The pod of a survey drone ends to starboard in an open oval; this piece closes it, joins the upper and lower shells there and carries the catch of a folding arm. Measured outboard from the boat's middle (x), aft (y) and up from the keel line (z), the 3 mm shells end at x 177.5, from y -238 to 44 and z 266 to 324. Two 12 mm spars pass through at y -150 and -30, up to z 310, and the arm's hinge axis lies at x 178, z 268.5. On it turn the arm's two forks, 28 mm wide, one astride each spar, with knuckles of 7.5 mm radius. For them the lower shell is cut back to x 169.5 from y -173 to -7; a sill glued onto it, from y -168 to -12 and up to z 273, shuts the gap under the rib and the spar slots. The catch's 8 mm lever turns on a 6 x 30 mm dowel at x 166, y -90, z 309, over a spring 7 mm wide and 16 mm high, 15 mm further inboard; lifting the boat pulls it outboard with 440 N. An M12 panel connector with a 15 mm nut sits at y -60, z 288. Outside is wet, inside must stay dry, and we need 60 a year.

A closed rib with pockets on both faces suits printing in PA12, which needs no tool at 60 a year. It is painted, because sintered nylon is porous.

The rib fills the oval from x 166 to 177.5, less a 0.15 mm glue line under the shells and the room for sill and forks. It ends a glue line above the sill, and clears the forks' knuckles by 0.7 mm all round and by 0.5 mm at each side. Two lightening pockets, 7 mm deep from inside, leave 4.5 mm of outer wall. The spar slots are 12.6 mm wide, so a jig can place the spars while the glue cures.

The lever's pocket is 9 mm wide. It, the spring's well and the dowel's bay open only outward, so water in them stays outside. The dowel goes in through the bay, and a screw in an M3 insert keeps it there. Its shorter seat bears over about 5 mm: 220 / (5 x 6) = 7.3 MPa, low for PA12.

At the connector a 4 mm wall has an O-ring seat inside and a hexagon pocket outside, which keeps the nut from turning.

CAD program (CadQuery, mm):

```python
"""Starboard shoulder. It is built with x outboard and mirrored at the end, so in the result outboard is -x."""

import math
import cadquery as cq

WALL = 3
BOND = 0.15  # glue line
JIG_BOND = 0.3  # glue line round what a jig holds in place while it cures
FIT = 0.5  # play on each side of the lever
DRAFT = 0.045  # lean of a formed shell at its seam
POD_SEAM_Z, ROOT_X, ROOT_GAP = 290, 178, 0.5
POD_FULL = (2.15, 3)  # fullness of crown and belly; 2 is an ellipse
POD_ROWS = [(0, -422, 120, 372, 260), (44, -413, 114, 370, 260), (89, -375, 95, 362, 260), (133, -306, 67, 345, 262),
            (ROOT_X - ROOT_GAP, -238, 44, 324, 266)]
INSERTS = {3: 5, 4: 8, 5: 8, 6: 10, 8: 12}  # heat-set inserts: length; the hole is 1 over the thread
HINGE_Z = 268.5
HINGE_YS = (-150, -30)
SPAR_T = 12
EYE_R = 7.5
STOP_Z = 310
FORK_W = 28
PIN_GROOVE_YS, PIN_GROOVE_R = (-172, -8), 6.6
SHOULDER_X, SHOULDER_FOOT = 166, (156, 277)  # its foot: inner edge, top
SILL_YS = (-168, -12)
SILL_Z = 273
LATCH_X = 166
LATCH_Y = -90
LATCH_Z = 309
LATCH_T = 8
LATCH_HEEL = 22
LATCH_FLOOR = 302
LATCH_BORE = 6.1
LATCH_SPRING = dict(wire=0.8, outer=7, active_coils=8, free_length=20, fitted_length=16)
LATCH_SPRING_X = LATCH_X - 15
PIVOT_L, PIVOT_END, PIVOT_BAY, KEEPER_X = 30, LATCH_Y + 10, (LATCH_Y - 42.5, LATCH_Y - 11), LATCH_X - 3.5
KEEPER_Y = PIVOT_END - PIVOT_L - 3.2
HARNESS_Y = -60
HARNESS_Z = 288
ROOT_THREAD = 12
ROOT_FLATS = 15
ROOT_WALL = 4
ROOT_CUP = 22
ROOT_SEAL_D = 16
SOCKET_SEAL_SEAT = (20, 1.15)
UP, AFT, AHEAD = (0, 0, 1), (0, 1, 0), (0, -1, 0)


def between(rows, steps=2):
    """More rows, on smooth curves through the given ones."""
    rows = [[2 * a - b for a, b in zip(rows[0], rows[1])], *rows, [2 * a - b for a, b in zip(rows[-1], rows[-2])]]
    return [[b + t * (c - a + t * (2 * a - 5 * b + 4 * c - d + t * (3 * (b - c) + d - a))) / 2 for a, b, c, d in zip(*rows[k:k + 4])]
            for k in range(len(rows) - 3) for t in (i / steps for i in range(steps))] + [list(rows[-2])]


def oval(start, end, above, below, full, lean=0.0, count=20):
    """Points (along, across) round a section, from its end over the top; both halves lean in by the draft."""
    points = []
    for k in range(2 * count):
        c, s = math.cos(k * math.pi / count), math.sin(k * math.pi / count)
        high, power = (above, full[0]) if k < count else (below, full[1])
        r = (abs(c) ** power + abs(s) ** power) ** (-1 / power)
        points.append(((start + end) / 2 + ((end - start) / 2 - lean * high * r * abs(s)) * r * c, high * r * s))
    return points


def inset(rings, depth):
    """The sections of the surface that lies depth inside a skin, each in its own plane."""
    moved, n = [], len(rings[0])
    rings = [[p * 3 - q * 3 + r for p, q, r in zip(*rings[:3])], *rings, [p * 3 - q * 3 + r for p, q, r in zip(*rings[:-4:-1])]]
    for before, ring, after in zip(rings, rings[1:], rings[2:]):
        middle = (ring[0] + ring[n // 2]) * 0.5
        plane = (ring[0] - middle).cross(ring[n // 4] - middle)
        moved.append([])
        for j, point in enumerate(ring):
            along = after[j] - before[j]
            normal = (cq.Vector(UP) if j % (n // 2) == 0 else ring[(j + 1) % n] - ring[j - 1]).cross(along).normalized()
            in_plane = normal - plane * (normal.dot(plane) / plane.dot(plane))
            step = normal * math.copysign(depth, in_plane.dot(point - middle))
            moved[-1].append(point - step + along * (step.dot(plane) / along.dot(plane)))
    return moved


def arch(points):
    """The upper or lower half of a section."""
    return cq.Edge.makeSpline(points, parameters=list(range(len(points))), scale=False)


def skin(rings):
    n = len(rings[0]) // 2
    return cq.Solid.makeLoft([cq.Wire.assembleEdges([arch(ring[:n + 1]), arch(ring[n:] + ring[:1])]) for ring in rings])


def pod_rings():
    rows = between([(-row[0], *row[1:]) for row in POD_ROWS[:0:-1]] + POD_ROWS, 3)
    return [[cq.Vector(x, u, POD_SEAM_Z + v) for u, v in oval(nose, tail, crown - POD_SEAM_Z, POD_SEAM_Z - belly, POD_FULL, DRAFT)]
            for x, nose, tail, crown, belly in rows]


def pod_body(depth):
    return cq.Workplane(obj=skin(inset(pod_rings(), depth)))


def block(xs, ys, zs):
    return cq.Workplane("XY", origin=(xs[0], ys[0], zs[0])).box(xs[1] - xs[0], ys[1] - ys[0], zs[1] - zs[0], centered=False)


def rod(d, start, way, length):
    return cq.Workplane(cq.Plane(origin=start, normal=way)).circle(d / 2).extrude(length)


def insert_hole(thread, mouth, way):
    return rod(thread + 1, mouth, way, INSERTS[thread] + 1.5)


def around(middle, width):
    return middle - width / 2, middle + width / 2


def pin_groove():
    return rod(2 * PIN_GROOVE_R, (ROOT_X, PIN_GROOVE_YS[0], HINGE_Z), AFT, PIN_GROOVE_YS[1] - PIN_GROOVE_YS[0])


def shoulder():
    """Closes the pod's end, joins its two shells and holds the latch. Its latch pocket and pivot bay open only outward."""
    slot, wall, spring_z = around(LATCH_Y, LATCH_T + 2 * FIT), 3, LATCH_Z - 1 - LATCH_SPRING["fitted_length"]
    rib = (
        block((SHOULDER_X, 190), (-300, 100), (250, 350))
        .union(block((LATCH_X - LATCH_HEEL - 6, 170), (PIVOT_BAY[1], PIVOT_END + wall), (spring_z - wall, 350)))
        .union(block((KEEPER_X - INSERTS[3] - 1.5 - wall, 170), (PIVOT_BAY[0] - wall, PIVOT_BAY[1] + 1), around(LATCH_Z, 16)))
        .union(block((SHOULDER_FOOT[0], 170), PIN_GROOVE_YS, (250, SHOULDER_FOOT[1])))
        .intersect(pod_body(WALL + BOND))
    )
    pockets = (  # lightening pockets
        cq.Workplane("YZ", origin=(SHOULDER_X, 0, 0))
        .pushPoints([(-192, 292)]).slot2D(50, 24)
        .pushPoints([(2, 291)]).slot2D(32, 20)
        .extrude(7)
    )
    rib = (
        rib.cut(pockets)
        .cut(block((140, 190), (SILL_YS[0] - JIG_BOND, SILL_YS[1] + JIG_BOND), (250, SILL_Z + BOND)))
        .cut(pin_groove())
    )
    for y in HINGE_YS:
        rib = (
            rib.cut(block((150, 190), around(y, SPAR_T + 2 * JIG_BOND), (250, STOP_Z + BOND)))
            .cut(rod(2 * EYE_R + 1.4, (ROOT_X, y - FORK_W / 2 - 0.5, HINGE_Z), AFT, FORK_W + 1))
        )
    rib = (
        rib.cut(block((LATCH_X - LATCH_HEEL - 3, LATCH_X + 7), slot, (LATCH_FLOOR, 350)))
        .cut(block((LATCH_X - 8, LATCH_X + 7), slot, (LATCH_FLOOR - 2, 350)))
        .cut(block((LATCH_X, 190), slot, (LATCH_Z - 6, 350)))
        .cut(rod(LATCH_SPRING["outer"] + 0.8, (LATCH_SPRING_X, LATCH_Y, spring_z), UP, 20))
        .cut(block((LATCH_SPRING_X, 190), around(LATCH_Y, 4), (spring_z, spring_z + 4)))  # drains the spring's well
        .cut(block((KEEPER_X, 190), PIVOT_BAY, around(LATCH_Z, 10)))
        .cut(rod(LATCH_BORE, (LATCH_X, PIVOT_END + BOND, LATCH_Z), AHEAD, PIVOT_L))
        .cut(insert_hole(3, (KEEPER_X, KEEPER_Y, LATCH_Z), (-1, 0, 0)))
    )
    socket = cq.Workplane("YZ", origin=(SHOULDER_X, HARNESS_Y, HARNESS_Z))
    return (
        rib.cut(socket.circle((ROOT_THREAD + 0.3) / 2).extrude(10))
        .cut(socket.workplane().circle(ROOT_SEAL_D / 2).extrude(SOCKET_SEAL_SEAT[1]))
        .cut(rod(ROOT_CUP, (SHOULDER_X + ROOT_WALL + 3, HARNESS_Y, HARNESS_Z), (1, 0, 0), 30))
        .cut(  # holds the socket's nut
            cq.Workplane("YZ", origin=(SHOULDER_X + ROOT_WALL, HARNESS_Y, HARNESS_Z))
            .polygon(6, (ROOT_FLATS + 0.6) / math.cos(math.pi / 6))
            .extrude(4)
        )
    )


result = shoulder().mirror("YZ")
```
